- Carries the hinge pin of a clear hood on top of a saw's round blade guard.
- Guard: a clear acrylic drum of 65 mm outer radius. It is 37 mm long, with a 3 mm sheet at each end, and the block may use all 43 mm. The front sheet must still come off. No holes may be made in the drum here.
- Pin: an M4 bolt parallel to the drum's axis, 70 mm from it.
- At each end, a washer of 9 mm diameter bears on the block; one is rubber and gives the hood its friction.
- The hood's side plates turn on the pin just outside the washers, through 183 degrees.
- Load: hood about 70 g; a hand may push its lip 10 N sideways, 143 mm from the pin.
- Spray. 50 a year.

With no holes allowed in the drum, the block has to be bonded. Acrylic on acrylic takes solvent cement and stays clear, so I mill it from acrylic.

The sole is hollowed to a 65.05 mm radius, which leaves 0.05 mm for cement over the drum's 37 mm; over the removable front sheet it stays dry. The block uses the guard's whole length because of the sideways push: 10 N at 143 mm, shared between bore ends 43 mm apart, is only 33 N at each.

The section is 11 mm wide with a round top, enough for the 9 mm washers to bear fully. The 4.2 mm bore leaves 3.4 mm of acrylic above the bolt and about 2.8 mm between bolt and drum. The round top also keeps the block within 5.5 mm of the pin where the hood swings over.

The model, in FreeCAD:

```python
"""Hinge block. Its origin lies on the hood's hinge, and its hollow sole on the drum."""

import math

import FreeCAD as App
import Part
from FreeCAD import Vector

GUARD_R = 65
GUARD_DEEP = 37
GUARD_SHEET = 3
GUARD_L = GUARD_DEEP + 2 * GUARD_SHEET
HINGE_R = 70
HINGE_W = 11
HINGE_BORE = 4.2

half = HINGE_W / 2
sole_r = GUARD_R + 0.05
sole_y = math.sqrt(sole_r**2 - half**2) - HINGE_R

right = Vector(half, 0, 0)
left = Vector(-half, 0, 0)
sole_left = Vector(-half, sole_y, 0)
sole_right = Vector(half, sole_y, 0)

profile = Part.Wire([
    Part.Arc(right, Vector(0, half, 0), left).toShape(),
    Part.LineSegment(left, sole_left).toShape(),
    Part.Arc(sole_left, Vector(0, sole_r - HINGE_R, 0), sole_right).toShape(),
    Part.LineSegment(sole_right, right).toShape(),
])
hinge = Part.Face(profile).extrude(Vector(0, 0, GUARD_L))
hinge = hinge.cut(Part.makeCylinder(HINGE_BORE / 2, GUARD_L))

result = hinge
Part.show(result)
```
